On a drone's deck, this part guides a 4.5 kg battery down into its bay, carries the plug that its socket slides over and houses the bolt that locks it; a seat below the deck bears its weight. In mm from the body's centre and the deck's face, the bay is cut from x = 145.5 outward and y = ±78.5, the plug (20 x 40, leads below) stands at (120, 0), 9 high, with screws at y = ±26, and M3 screws reach the deck at (94, ±43), (187, -89) and 2.9 mm screws a wall at (141, ±87). The bolt, 12 wide and 10 high, slides 5 along y on the deck at x = 168, its back at y = -104 when shut; a 4 thick thumb knob rises from it at y = -97 to -101, and a spring presses it from y = -110. Round the plug the battery's hood comes down to 6 above the deck, its inside at x = 98 and y = ±36. A mast's foot, 6 high, lies on the deck from x = 147 to 204 and from y = 86 outward. Gloved hands, rain and mud; ten a year.

Guide, plug stand and latch housing must keep their places to each other, so they are one piece. Sintered PA12 allows the hollow latch tunnel without tools, which ten a year wouldn't repay.

A 5 mm thick plate borders the bay on three sides. Its mouth widens by 3 mm on each of them toward the top, so a battery held by hand finds its way in.

The plug stands on a 9 mm high block. A 16 x 36 mm slot through it takes the leads down, and leaves material for the screws at both ends.

The latch tunnel is 12.8 mm wide and 10.6 mm high, for a bolt that must slide freely with dirt about. It is open below: the bolt goes in from underneath, and the deck then closes it. The knob passes through a slot 9 mm long; being 4 mm thick, it can move just 5 mm, and the slot's ends are both stops. A 2.5 mm wall at y = -110 backs the spring.

The part in CadQuery (millimetres):

```python
"""Right dock. Guides the battery through the deck, carries its plug and houses its latch."""

import cadquery as cq

M3_CLEAR = 3.4
PILOT_29 = 2.3
PLAY, SLIDE = 0.2, 0.4  # a side, between sintered pieces that stay and that slide
BODY_HALF = 218
DOCK_BOSS = (141, 87)
PACK_IN = 146
PACK_OUT = 253
PACK_HALF = 77
BAY_PLAY, SIDE_PLAY, BAY_FLARE = 0.5, 1.5, 3
PLUG_X = 120
PLUG = (20, 40, 22)
PLUG_Z = 9
PLUG_SCREW_Y = 26
PLUG_SLOT = (16, 36, 6)
DOCK_T, DOCK_IN, DOCK_HALF, DOCK_RIM = 5, 88, 48, 85
DOCK_SCREWS = [(94, 43), (94, -43), (187, -89)]
LATCH_X = 168
LATCH_W = 12
LATCH_H = 10
LATCH_TRAVEL = 5
KNOB_Y = 97
KNOB_T = 4
LATCH_ROOF = 14
SPRING_SEAT = 96
SPRING_L = 14
NOTCH_X, NOTCH_Y = PACK_IN - BAY_PLAY, PACK_HALF + SIDE_PLAY


def block(xs, ys, zs, radius=0):
    """A box between limits, with the edges along one axis rounded."""
    box = cq.Workplane("XY", origin=(xs[0], ys[0], zs[0])).box(
        xs[1] - xs[0], ys[1] - ys[0], zs[1] - zs[0], centered=False
    )
    return box.edges("|Z").fillet(radius) if radius else box


def rods(d, places, low, high):
    """Bosses or holes of one diameter between two heights."""
    return cq.Workplane("XY", origin=(0, 0, low)).pushPoints(places).circle(d / 2).extrude(high - low)


def span(half):
    return -half, half


ears, back = [(PLUG_X, s * PLUG_SCREW_Y) for s in (1, -1)], SPRING_SEAT + SPRING_L
bosses = [(DOCK_BOSS[0], s * DOCK_BOSS[1]) for s in (1, -1)]
latch_xs = (LATCH_X - LATCH_W / 2 - SLIDE, LATCH_X + LATCH_W / 2 + SLIDE)

bay_l = PACK_OUT - PACK_IN
bay = (
    cq.Workplane("XY", origin=(NOTCH_X + bay_l / 2, 0, 1))
    .rect(bay_l, 2 * NOTCH_Y)
    .workplane(offset=DOCK_T - 1)
    .center(-BAY_FLARE, 0)
    .rect(bay_l, 2 * (NOTCH_Y + BAY_FLARE))
    .loft()
)

housing = (
    cq.Workplane("YZ", origin=(LATCH_X, 0, 0))
    .polyline([
        (-back - 2.5, 0),
        (-NOTCH_Y, 0),
        (-NOTCH_Y, LATCH_ROOF - BAY_FLARE),
        (-NOTCH_Y - BAY_FLARE, LATCH_ROOF),
        (-back, LATCH_ROOF),
        (-back - 2.5, LATCH_ROOF - 2.5),
    ])
    .close()
    .extrude(LATCH_W / 2 + 3, both=True)
)

result = (
    block((DOCK_IN, NOTCH_X), span(DOCK_HALF), (0, DOCK_T), 6)
    .union(block((DOCK_BOSS[0] - 5, BODY_HALF), span(DOCK_RIM), (0, DOCK_T), 3))
    .union(rods(10, bosses, 0, DOCK_T))
    .union(block((LATCH_X, DOCK_SCREWS[2][0] + 6), (DOCK_SCREWS[2][1] - 6, -NOTCH_Y), (0, DOCK_T), 4))
    .union(block((PLUG_X - PLUG[0] / 2 - 1, PLUG_X + PLUG[0] / 2 + 1), span(PLUG_SCREW_Y + 5), (0, PLUG_Z), 3))
    .cut(block((NOTCH_X, PACK_OUT), span(NOTCH_Y), (0, DOCK_T)))
    .cut(bay)
    .union(housing)
    .cut(block(latch_xs, (-back, -NOTCH_Y), (0, LATCH_H + SLIDE + PLAY)))
    .cut(block(latch_xs, (-KNOB_Y - KNOB_T - LATCH_TRAVEL, -KNOB_Y), (0, LATCH_ROOF)))
    .cut(block((PLUG_X - PLUG_SLOT[0] / 2, PLUG_X + PLUG_SLOT[0] / 2), span(PLUG_SLOT[1] / 2), (0, PLUG_Z), PLUG_SLOT[2]))
    .cut(rods(PILOT_29, ears, 0, PLUG_Z))
    .cut(rods(M3_CLEAR, DOCK_SCREWS + bosses, 0, DOCK_T))
)
```
